- Locks a swinging plywood arm to its axle, so that the arms at both ends of the axle turn together.
- Datum: axle centre, at the arm's outer face.
- Axle: steel, 2 mm, knurled over its last 7, ending 5 outside the datum. The fit must go on by hand and not slip.
- Arm: 3 thick, with a slot 5.2 wide around the axle.
- Body wall: 5.5 inside the datum. It must not be touched.
- Screw: 2 × 10, 10 from the axle along the arm. Its head sits on a sleeve, 6 across, that adds 1.3 under the head. Its point should come through the arm.
- Torque: about 0.27 N m, half of what a child's 10 N push on the front of the arms makes.
- Indoors, dry; 40,000 a year.

An arm on a thin axle needs two things: a long grip on the steel and a second point away from it. At 40,000 a year a small mould pays, and PP stretches over a knurl without cracking.

The bore is 1.9 mm on the 2 mm axle. A hub 5 mm across reaches 4.5 mm inward through the arm's slot, which centres the arm and still leaves 1 mm to the body wall. With the 5.2 mm body outside, the bore is 9.7 mm long, and 7 mm of it sits on the knurl.

The body's thickness follows from the screw: 10 - 1.3 - 5.2 leaves 3.5 mm, so the point comes 0.5 mm through the 3 mm arm. At 10 mm from the axle the torque puts 0.27/0.010 = 27 N on the screw; whether the knurl holds it is to be tested.

A 6.4 mm boss supports the sleeve, and a 3.4 mm web joins it to the hub. The outer walls have 0.6° of draft, and the hub's end is chamfered to find the slot.

The model, in FreeCAD:

```python
"""Crank. z = 0 lies on the arm; the hub reaches inward through the arm's slot."""

import math

import FreeCAD as App
import Part
from FreeCAD import Vector

CLEAR_D = 2.2
TIGHT_D = 1.9
DRAFT = 0.6
LEAD_IN = 0.3
CRANK_R, CRANK_T, CRANK_BOSS_D, CRANK_WEB = 10, 5.2, 6.4, 3.4
CRANK_HUB_D, CRANK_HUB_L = 5, 4.5

slope = math.tan(math.radians(DRAFT))
inset = CRANK_T * slope

hub = Part.makeCone(CRANK_HUB_D / 2, CRANK_HUB_D / 2 - CRANK_HUB_L * slope, CRANK_HUB_L,
                    Vector(0, 0, 0), Vector(0, 0, -1))
head = Part.makeCone(CRANK_HUB_D / 2, CRANK_HUB_D / 2 - inset, CRANK_T)
# The seam goes inside the web, so that the outer wall stays one face
head = head.rotated(Vector(0, 0, 0), Vector(0, 0, 1), 180)
boss = Part.makeCone(CRANK_BOSS_D / 2, CRANK_BOSS_D / 2 - inset, CRANK_T, Vector(-CRANK_R, 0, 0))

web_profile = Part.makePolygon([
    Vector(-CRANK_R, -CRANK_WEB / 2, 0),
    Vector(-CRANK_R, CRANK_WEB / 2, 0),
    Vector(-CRANK_R, CRANK_WEB / 2 - inset, CRANK_T),
    Vector(-CRANK_R, -CRANK_WEB / 2 + inset, CRANK_T),
    Vector(-CRANK_R, -CRANK_WEB / 2, 0),
])
web = Part.Face(web_profile).extrude(Vector(CRANK_R, 0, 0))

crank = hub.multiFuse([head, boss, web]).removeSplitter()

for x, diameter in ((0, TIGHT_D), (-CRANK_R, CLEAR_D)):
    hole = Part.makeCylinder(diameter / 2, CRANK_HUB_L + CRANK_T + 2, Vector(x, 0, -CRANK_HUB_L - 1))
    crank = crank.cut(hole)

end_edges = [e for e in crank.Edges if e.CenterOfMass.z < -CRANK_HUB_L + 0.01]
crank = crank.makeChamfer(LEAD_IN, end_edges)

result = crank
Part.show(result)
```
